- The fixed foot under a turning dinner plate on a table. The plate's carrier turns on it by hand.
- Centre: a steel pivot, 19.8 mm across, stands on its top face and must be fastened from below. The pivot has an M3 thread. Its head keeps the carrier on the stand, so whoever lifts the carrier pulls the stand up by its centre.
- The carrier is flat between about 71 and 91 mm radius and rests there through a thin washer. The plate's own foot ring is at 71.5 to 75 mm radius.
- Underneath goes self-adhesive gripping foam, 1 mm thick. It needs at least 65 cm², as far out as possible, and nothing may stand below the stand's underside.
- Height: no more than 3.5 mm, since the plate must lie low. It must stay hidden under a carrier 190 mm across at its base, which flares to about 231 mm at its rim.
- Load: plate and food, about 1 kg, and 55 N from a spoon pressed down.
- 250 a year. Wiped wet.

Everything that matters lies flat, so the stand is cut on a router from 3 mm ABS sheet and needs no mould at this volume. It lies underside up, so that the countersink is cut in the same setting. A laser would melt the edges, and ABS gives off hydrogen cyanide when it burns.

A ring from 144 to 172 mm diameter does two jobs. It lies under the carrier's flat and most of the plate's foot ring, so the load passes straight down to the table. Its underside also gives the foam 69 cm² at the largest useful radius.

A 44 mm hub carries the pivot, joined to the ring by six spokes 11 mm wide. The spokes hold the pivot central and carry little weight. When the carrier is lifted, they also pull the foam off the table, which clings with about 45 N. Shared evenly that is 7.5 N a spoke. The thin ring can twist, so its hold on their outer ends is not counted: over the 57 mm from the hub to the middle of the foam the pull bends them with 7.5 x 57 = 428 N mm, or about 26 N/mm², where ABS bears about 40. Their corners are rounded by 4 mm, so they do not crack there when the stand is peeled off the table.

The hub has one hole for an M3 screw, countersunk from below so that its head stays out of the table's way.

The part in build123d (millimetres):

```python
"""Plate stand."""

import math
from build123d import *

CLEARANCE = {3: 3.4, 4: 4.5, 5: 5.5}
SUNK_HEAD = 2.24  # ISO 10642 head, in thread diameters
STAND_D = 172
STAND_T = 3
STAND_HUB_D = 44
STAND_RING_BORE = 144
SPOKES = 6
SPOKE_W = 11


def facing(point, outward):
    """Where a hole enters a face, or a screw's head bears on it."""
    return Plane(point, z_dir=outward).location


def cut_hole(*steps):
    """Cuts a hole at the current locations from its (diameter, depth) steps."""
    points = [(0, -steps[0][1]), *((d / 2, -depth) for d, depth in steps)]
    points += [(0, points[-1][1])] * (steps[-1][0] > 0)
    add(Solid.revolve(Face(Wire.make_polygon([(r, 0, z) for r, z in points])), 360, Axis.Z), mode=Mode.SUBTRACT)


def sunk_hole(size, depth, below=0):
    head, d = SUNK_HEAD * size + 2 * below, CLEARANCE[size]
    cut_hole((head, 0), (d, (head - d) / 2), (d, depth))


def spoked_disc(bore, thickness):
    with BuildPart() as disc:
        with BuildSketch() as wheel:
            Circle(STAND_D / 2)
            Circle(STAND_RING_BORE / 2, mode=Mode.SUBTRACT)
            Circle(STAND_HUB_D / 2)
            with PolarLocations(STAND_RING_BORE / 4 + 2, SPOKES):
                Rectangle(STAND_RING_BORE / 2, SPOKE_W)
            fillet([v for v in wheel.vertices() if math.hypot(v.X, v.Y) < STAND_D / 2 - 1], 4)
            Circle(bore / 2, mode=Mode.SUBTRACT)
        extrude(amount=thickness)
    return disc.part


with BuildPart() as stand:
    add(spoked_disc(CLEARANCE[3], STAND_T))
    with Locations(facing((0, 0, 0), (0, 0, -1))):
        sunk_hole(3, STAND_T)

result = stand.part
```
